- Two of these, facing each other, join a pump shaft to the motor shaft above it. They must come off sideways without moving the motor.
- Datum: the motor's flange face, measured downward.
- Motor shaft: 14 mm, ends at 30 mm. Its key is 5 mm wide and stands 9 mm from the axis.
- Pump shaft: 12 mm, starts at 31 mm. A loose cross pin, 5 mm in diameter and 20 mm long, passes through it at 39 mm. The coupling must hold the pin in and hang the shaft from it.
- Access: two opposite windows, 42 mm wide, from 10.5 to 66 mm. The space round the shafts is 48 mm in diameter.
- Loads: 0.70 N m at 3,420 rpm, and 100 N of thrust pulling the pump shaft down.
- Dry room, some coolant mist.
- 16,000 halves a year.

Sintered steel suits 16,000 identical halves. Pressing along the shaft axis forms both half bores and the keyway in one die, so the bores are in line. The cross holes are machined afterwards, and the part is blackened.

- **Outline:** 38 mm wide, to pass the 42 mm window, and rounded to 21 mm radius to turn in the 48 mm space.
- **Length:** 42 mm covers 19 mm of motor shaft and 22 mm of pump shaft.
- **Clamping:** each half has two M6 threads and two counterbored holes, so it bolts to its twin. A 1.5 mm gap stays between them, so the screws squeeze the shafts. Two screws act on each shaft. At 5 N m they give 2 × 5 / (0.2 × 0.006) = 8,300 N, and at 0.15 friction 0.15 × 8,300 × 0.012 = 15 N m, against 0.70.
- **Pin:** blind holes reach 10.5 mm from the axis, so the pin is shut in with 0.5 mm at each end.
- **Keyway:** both halves have one, though only one key exists. That keeps them alike.

The model, in FreeCAD:

```python
"""Coupling half.

z = 0 is its lower end, 53 mm below the motor's flange face, and z points up.
TANK_FACE, PIN_Z and COUPLING_Z are heights above a level 365 mm below that face; MOTOR_FACE is its height above TANK_FACE.
"""

import FreeCAD as App
import Part
from FreeCAD import Vector

TANK_FACE = 287
SHAFT_D = 12
PIN_Z = 326
PIN_D = 5
MOTOR_FACE = 78
COUPLING_Z, COUPLING_L, COUPLING_W, COUPLING_T, COUPLING_R, COUPLING_GAP = 312, 42, 38, 17, 21, 1.5
CLAMP_X, CLAMP_ZS, CLAMP_SEAT, CLAMP_HOLE, CLAMP_COUNTERBORE, PIN_HOLE_Y = 12, (8, 33), 7, 6.6, 11, 10.5
MOTOR_SHAFT_D = 14
MOTOR_SHAFT_L = 30
KEY_W = 5
KEYWAY_TOP = 9.3
BORE_STEP = TANK_FACE + MOTOR_FACE - MOTOR_SHAFT_L - COUPLING_Z


def coupling_blank():
    half = Part.makeBox(COUPLING_W, COUPLING_T - COUPLING_GAP / 2, COUPLING_L,
                        Vector(-COUPLING_W / 2, COUPLING_GAP / 2, 0))
    half = half.common(Part.makeCylinder(COUPLING_R, COUPLING_L))
    half = half.cut(Part.makeCylinder(SHAFT_D / 2, COUPLING_L))
    motor_bore = Part.makeCylinder(MOTOR_SHAFT_D / 2, COUPLING_L, Vector(0, 0, BORE_STEP))
    keyway = Part.makeBox(KEY_W + 0.1, 2 * KEYWAY_TOP, COUPLING_L,
                          Vector(-(KEY_W + 0.1) / 2, -KEYWAY_TOP, BORE_STEP))
    return half.cut(motor_bore.fuse(keyway).removeSplitter()).removeSplitter()


half = coupling_blank()
down = Vector(0, -1, 0)
for z in CLAMP_ZS:
    top = Vector(CLAMP_X, COUPLING_T, z)
    half = half.cut(Part.makeCylinder(CLAMP_HOLE / 2, COUPLING_T, top, down))
    half = half.cut(Part.makeCylinder(CLAMP_COUNTERBORE / 2, COUPLING_T - CLAMP_SEAT, top, down))
    half = half.cut(Part.makeCylinder(3, COUPLING_T, Vector(-CLAMP_X, COUPLING_T, z), down))  # M6
half = half.cut(Part.makeCylinder(PIN_D / 2 + 0.05, PIN_HOLE_Y,
                                  Vector(0, 0, PIN_Z - COUPLING_Z), Vector(0, 1, 0)))

result = half.removeSplitter()
Part.show(result)
```
